Each conveyor roller turns on two 6202 bearings (bore 15 mm, width 11 mm) round an axle that stands still. The axle spans two frame walls 5 mm thick, nominally 1,840 mm apart inside, each with a 9 mm hole on the axis. The frame is welded, and either wall may be 2 mm out. The bearings' outer faces lie 4 mm from the walls. The roller, bearings included, is finished on the bench before the axle goes through it; the narrowest bore on the way is the bearings' own. Each bearing brings about 150 N, and a fitter must be able to take the roller out with a spanner. 600 are needed a year.

Bright ground C45 bar in 15 f7 is sold ready to fit a sliding bearing, so the axle needs no turning of its diameter: it is sawn, chamfered and tapped. The bearings' bores leave at most 0.034 mm of play, so the burr on a sharp sawn end would jam in them or score them. Each end therefore has a 0.5 mm chamfer.

It is 1,834 mm long, which leaves 3 mm at each wall. Spacers picked from 1 to 5 mm fill whatever gap the welded frame really has, and the inner rings stop against them.

An M8 thread 24 mm deep in each end takes a bolt through the wall. An M8 x 20 bolt passes 5 mm of wall and 3 mm of spacer and has 12 mm of thread. Two bolts out and the axle is free.

The bearings sit only 6.5 mm from the axle's ends, so their load hardly bends it. Its own weight does: with both ends clamped square it sags about 0.8 mm over its length, and held loosely it would sag about five times that and tilt the inner rings.

CAD program (CadQuery, mm):

```python
"""Roller axle."""

import cadquery as cq

SIDE_X = 900
SIDE = (50, 100, 5)
SIDE_OUT = SIDE_X + SIDE[0] / 2
WEB_X = SIDE_OUT - SIDE[2]
AXLE_TAP = 24
BEARING = (15, 35, 11)
AXLE_D = BEARING[0] - 0.02  # ground bar 15 f7, on which the inner rings slide
SPACER = (20, 3)
AXLE_END = WEB_X - SPACER[1]

result = (
    cq.Workplane("XY")
    .circle(AXLE_D / 2)
    .extrude(AXLE_END, both=True)
    .edges("%CIRCLE and (>Z or <Z)")
    .chamfer(0.5)  # keeps a saw's burr out of the bearings' bores
    .faces(">Z")
    .workplane(centerOption="CenterOfMass")
    .hole(8, AXLE_TAP)
    .faces("<Z")
    .workplane(centerOption="CenterOfMass")
    .hole(8, AXLE_TAP)
)
```
